A servo motor's rotor shaft drives the machine directly with up to 47.7 N m at speeds up to 6000 rpm, while a belt pulls 980 N across its tip or the machine pushes 490 N along it. Stations count rearward from the motor's mounting face: a 28 mm h6 coupling from -55 to -5, a 30 mm oil seal from -2.2 to 4.8, a bearing of 30 mm bore from 9 to 25 with a 1.5 mm circlip against its front, a rotor core of 35 mm bore from 36 to 196 with a 5 mm ring at each end, a bearing of 25 mm bore from 213 to 228, and an encoder hub with a 1 in 10 taper, 10 mm at 232.5, held by an M4 screw and clocked by a 2.5 mm pin at 230.5. The core is clocked by four 6 mm keys, 70 mm long, in opposite pairs centred at 76 and 156, and 5,000 shafts a year are wanted.

Everything behind the front bearing has to slide on from the rear, so the diameters fall from a 38 mm collar through 35, 31 and 25 to 10 mm. The collar stops the front bearing on one side and the first end ring on the other.

C45 bar is turned, the seal's land is hardened against the lip, and then that land, the bearing seats, the core's seat, the output end and the taper are ground. Relief grooves 2 mm wide let the grinding wheel run out beside the shoulders. The step from 28 to 30 mm is a slope, so that the seal's lip rides up it.

The belt bends the shaft hardest near the front bearing. At the 28.6 mm circlip groove, 980 N × 64 mm gives 27 MPa. It reverses at every turn, and the groove's sharp corners raise it about threefold, to some 80 MPa; C45 endures about 200 MPa, so it holds.

The keyways lie in opposite pairs, so they leave no unbalance. Centres at both ends carry the shaft for grinding, and the rear one shares its place with the M4 thread.

The part in CadQuery (millimetres):

```python
"""Shaft. The keyways lie in opposite pairs, so that the shaft is in balance."""

from math import radians, tan
import cadquery as cq

OUTPUT_D, OUTPUT_L, OUTPUT_USABLE, CENTRE_D = 28, 55, 50, 3.5
SHRINK = 0.04
LEAD_IN = 0.5
PITCH = {2.5: 0.45, 3: 0.5, 4: 0.7, 5: 0.8}
CORE_DRAFT = 3
COVER_AT = -2.5
SEAL_SHAFT_D = 30
FRONT_BEARING, FRONT_BEARING_AT = (30, 62, 16), 9  # 6206
REAR_BEARING, REAR_BEARING_AT = (25, 52, 15), 213  # 6205
FRONT_CLIP, CLIP_GROOVE_W = (28.6, 5, 3.5, 1.5), 1.6  # DIN 471 30: groove, lug, band, thick
STACK_AT = 36
STACK_L = 160
ROWS = 4
CORE_SEAT_D = 35
END_RING_T = 5
KEY_W = 6
KEY_H = 6
KEY_L = 70
KEY_SHAFT_DEPTH = 3.5
COLLAR_D, NECK_D, RELIEF_W, RELIEF_DEPTH, KEYWAY_R = 38, 31, 2, 0.3, 0.3
STUB_D, STUB_NECK_L, TAPER_L, TAPER, HUB_THREAD = 10, 4.5, 10, 1 / 10, 8
CROSS_PIN_D = 2.5
CROSS_PIN_AT = 230.5
PIN_PRESS = 0.02
STACK_END_AT = STACK_AT + STACK_L
ROW_L = STACK_L / ROWS
FRONT_STOP_AT = FRONT_BEARING_AT + FRONT_BEARING[2]
COLLAR_END_AT = STACK_AT - END_RING_T
STUB_AT = REAR_BEARING_AT + REAR_BEARING[2]
TAPER_AT = STUB_AT + STUB_NECK_L
SHAFT_END_AT = TAPER_AT + TAPER_L
KEYS_AT, KEY_ANGLES = (STACK_AT + ROW_L, STACK_END_AT - ROW_L), (0, 180)


def lean(height, angle=CORE_DRAFT):
    return height * tan(radians(angle))


def half_section(points):
    """The sketch of a round feature, through (radius, z)."""
    return cq.Workplane("XZ").polyline(points).close()


def drilled(d, depth):
    """A blind hole from z = 0 downward, with the point of a 140 degree drill."""
    points = [(0, 0), (d / 2, 0), (d / 2, -depth), (0, -depth - lean(d / 2, 20))]
    return half_section(points).revolve(360, (0, 0, 0), (0, 1, 0))


def drill_depth(m, thread):
    return thread + 1.6 * PITCH[m]


def tapped(m, thread):
    hole = cq.Workplane("XY").circle(m / 2).extrude(-thread)
    return hole.union(drilled(round(m - PITCH[m], 2), drill_depth(m, thread)))


JOURNALS = {"output": (OUTPUT_D - 0.006, -OUTPUT_L, OUTPUT_USABLE - OUTPUT_L),
            "seal": (SEAL_SHAFT_D - 0.02, COVER_AT - 0.5, FRONT_BEARING_AT - CLIP_GROOVE_W),
            "front": (FRONT_BEARING[0] + 0.01, FRONT_BEARING_AT, FRONT_STOP_AT - RELIEF_W),
            "core": (CORE_SEAT_D + SHRINK, COLLAR_END_AT + RELIEF_W, STACK_END_AT + END_RING_T + LEAD_IN),
            "rear": (REAR_BEARING[0] + 0.01, REAR_BEARING_AT + RELIEF_W, STUB_AT)}
SHAFT_GROOVES = {"bearing clip": (FRONT_CLIP[0], FRONT_BEARING_AT - CLIP_GROOVE_W, FRONT_BEARING_AT),
                 "front": (FRONT_BEARING[0] - 2 * RELIEF_DEPTH, JOURNALS["front"][2], FRONT_STOP_AT),
                 "core": (CORE_SEAT_D - 2 * RELIEF_DEPTH, COLLAR_END_AT, JOURNALS["core"][1]),
                 "rear": (REAR_BEARING[0] - 2 * RELIEF_DEPTH, REAR_BEARING_AT, JOURNALS["rear"][1])}
CENTRE_DRILL_D, CENTRE_DEPTH, REAR_CENTRE_D = 1.6, 3.5, 5


def taper_r(station):
    """The encoder's seat, 1 in 10."""
    return (STUB_D - TAPER * (station - TAPER_AT)) / 2


def shaft_points(grinding=0):
    """The turned outline from tip to stub, with so much a side left on the journals and the taper."""
    out, seal, front, core, rear = (d / 2 + grinding for d, _, _ in JOURNALS.values())
    collar, neck, stub, tip, c = COLLAR_D / 2, NECK_D / 2, STUB_D / 2, taper_r(SHAFT_END_AT) + grinding, LEAD_IN
    core_end, taper_from = JOURNALS["core"][2], TAPER_AT + 2 * grinding / TAPER
    return [(out - 1 - grinding, -OUTPUT_L), (out, -OUTPUT_L + 1 + grinding), (out, JOURNALS["output"][2]), (seal, JOURNALS["seal"][1]),
            (seal, JOURNALS["seal"][2]), (front, FRONT_BEARING_AT), (front, FRONT_STOP_AT), (collar - c, FRONT_STOP_AT),
            (collar, FRONT_STOP_AT + c), (collar, COLLAR_END_AT - c), (collar - c, COLLAR_END_AT), (core, COLLAR_END_AT),
            (core, core_end), (neck, core_end + 8), (neck, REAR_BEARING_AT - c), (neck - c, REAR_BEARING_AT),
            (rear, REAR_BEARING_AT), (rear, STUB_AT - c - grinding), (rear - c - grinding, STUB_AT), (stub + c, STUB_AT), (stub, STUB_AT + c),
            (stub, taper_from), (tip + c * TAPER / 2, SHAFT_END_AT - c - grinding), (tip - c - grinding, SHAFT_END_AT)]


floor = CORE_SEAT_D / 2 - KEY_SHAFT_DEPTH
keyway = (
    cq.Workplane("YZ", origin=(floor, 0, 0))
    .slot2D(KEY_L, KEY_W, 90)
    .extrude(KEY_H)
    .faces("<X")
    .edges()
    .fillet(KEYWAY_R)
)

shaft = half_section([(0, -OUTPUT_L), *shaft_points(), (0, SHAFT_END_AT)]).revolve(360, (0, 0, 0), (0, 1, 0))
for d, start, end in SHAFT_GROOVES.values():
    groove = half_section([(d / 2, start), (COLLAR_D, start), (COLLAR_D, end), (d / 2, end)])
    shaft = shaft.cut(groove.revolve(360, (0, 0, 0), (0, 1, 0)))
for z in KEYS_AT:
    for a in KEY_ANGLES:
        shaft = shaft.cut(keyway.rotate((0, 0, 0), (0, 0, 1), a).translate((0, 0, z)))

front_end = cq.Workplane(cq.Plane(origin=(0, 0, -OUTPUT_L), xDir=(1, 0, 0), normal=(0, 0, -1)))
centre = drilled(CENTRE_DRILL_D, CENTRE_DEPTH).rotate((0, 0, 0), (1, 0, 0), 180).translate((0, 0, -OUTPUT_L))
shaft = shaft.cut(centre).copyWorkplane(front_end).cskHole(CENTRE_DRILL_D, CENTRE_D, 60, CENTRE_DEPTH)

rear_end = cq.Workplane("XY", origin=(0, 0, SHAFT_END_AT))
hub_hole = tapped(4, HUB_THREAD).translate((0, 0, SHAFT_END_AT))
shaft = shaft.cut(hub_hole).copyWorkplane(rear_end).cskHole(4, REAR_CENTRE_D, 60, CENTRE_DEPTH)

cross_pin = (
    cq.Workplane("YZ", origin=(0, 0, CROSS_PIN_AT))
    .circle((CROSS_PIN_D - PIN_PRESS) / 2)
    .extrude(STUB_D, both=True)
)
result = shaft.cut(cross_pin)
```
